Design the level brace that keeps the walls of a subwoofer cabinet from pumping. Datum: the middle of its rear edge, on the inner face of the back; x across, y forward.

The sides are 939 apart. Each has pins 6 across, standing 18 proud, at y = 48 and 208. The back has the same pins at x = ±130 and ±390.

A rib, 18 thick and 100 deep, already stands upright on the back at x = 0. At the brace's height it has a slot 18.4 high and 50.2 deep, open to the front, through which the brace slides on.

The drivers leave 290 free in front of the back. Air must pass easily between the spaces above and below. Its pressure of 6 kPa makes the sides pull and push on the brace with about 700 N. 300 a year.

Sliding on from the front, the brace needs its own slot at the rear, so that the two panels halve into each other. It is 18.4 wide and 50.2 deep, which gives 0.2 of play on each face of the rib for glue. A round cutter cannot leave sharp corners, so the slot's corners are relieved with a radius of 3 and the joint seats fully.

The panel is birch plywood, 18 thick and 939 x 256, clear of the drivers. Two windows of 379.5 x 166 open it to the air. They leave rails of 45 all round and a bridge of 90 in the middle, where the slot needs wood. Less a pin hole, the two rails carry 700/1,506 = 0.5 N/mm². Corners of radius 75 stiffen the rails where they meet.

It is routed from one face. The pin holes, 19 deep, are bored into the edges in a jig.

The model, in CadQuery:

```python
"""Window brace, its middle at the origin. The slot opens to the rear, along +y, so y runs against the brief's."""

import cadquery as cq

PLY = 18  # as gauged for each batch (17.1 to 18.1): panels, slots and programs follow, the cabinet's outside stays
WIDTH = 975
INNER_W = WIDTH - 2 * PLY
BRACE_DEPTH, RIB_DEPTH = 256, 100
RAIL, WINDOW_R = 45, 75
WINDOW_L, WINDOW_W = INNER_W / 2 - 2 * RAIL, BRACE_DEPTH - 2 * RAIL
WINDOW_PITCH = INNER_W / 2
SLOT_PLAY = 0.2  # on each face of the halving joint, filled with glue
SLOT_W, SLOT_DEPTH = PLY + 2 * SLOT_PLAY, RIB_DEPTH / 2 + SLOT_PLAY
RELIEF_R = 3  # the slots' corners are cut past their ends so that the joint seats
DOWEL_D = 6
DOWEL_L = 30
DOWEL_IN_FACE = 12
GLUE_ROOM = 1
EDGE_HOLE_DEPTH = DOWEL_L - DOWEL_IN_FACE + GLUE_ROOM
ALONG_BRACE_END = (-80, 80)
ALONG_BRACE = (-390, -130, 130, 390)


def on_x_edges(size, places, ways=(-1, 1)):
    """Mouths of holes in the edges that look along x."""
    return [cq.Plane((way * size / 2, y, 0), normal=(way, 0, 0)) for way in ways for y in places]


def on_y_edges(size, places, ways=(-1, 1)):
    """Mouths of holes in the edges that look along y."""
    return [cq.Plane((x, way * size / 2, 0), normal=(0, way, 0)) for way in ways for x in places]


BRACE_EDGE = on_x_edges(INNER_W, ALONG_BRACE_END) + on_y_edges(BRACE_DEPTH, ALONG_BRACE, [1])


def halving_slot():
    """Outline of a slot that opens at the origin and runs along +x."""
    side = SLOT_W / 2
    return (
        cq.Workplane("XY")
        .moveTo(0, -side)
        .lineTo(SLOT_DEPTH, -side)
        .threePointArc((SLOT_DEPTH + RELIEF_R, -side + RELIEF_R), (SLOT_DEPTH, -side + 2 * RELIEF_R))
        .lineTo(SLOT_DEPTH, side - 2 * RELIEF_R)
        .threePointArc((SLOT_DEPTH + RELIEF_R, side - RELIEF_R), (SLOT_DEPTH, side))
        .lineTo(0, side)
        .close()
    )


windows = (
    cq.Workplane("XY")
    .rarray(WINDOW_PITCH, 1, 2, 1)
    .rect(WINDOW_L, WINDOW_W)
    .extrude(PLY / 2, both=True)
    .edges("|Z")
    .fillet(WINDOW_R)
)
slot = (
    halving_slot()
    .extrude(PLY / 2, both=True)
    .rotate((0, 0, 0), (0, 0, 1), -90)
    .translate((0, BRACE_DEPTH / 2, 0))
)

brace = cq.Workplane("XY").box(INNER_W, BRACE_DEPTH, PLY).cut(windows).cut(slot)
for mouth in BRACE_EDGE:
    brace = brace.cut(cq.Workplane(mouth).circle(DOWEL_D / 2).extrude(-EDGE_HOLE_DEPTH))

result = brace
```
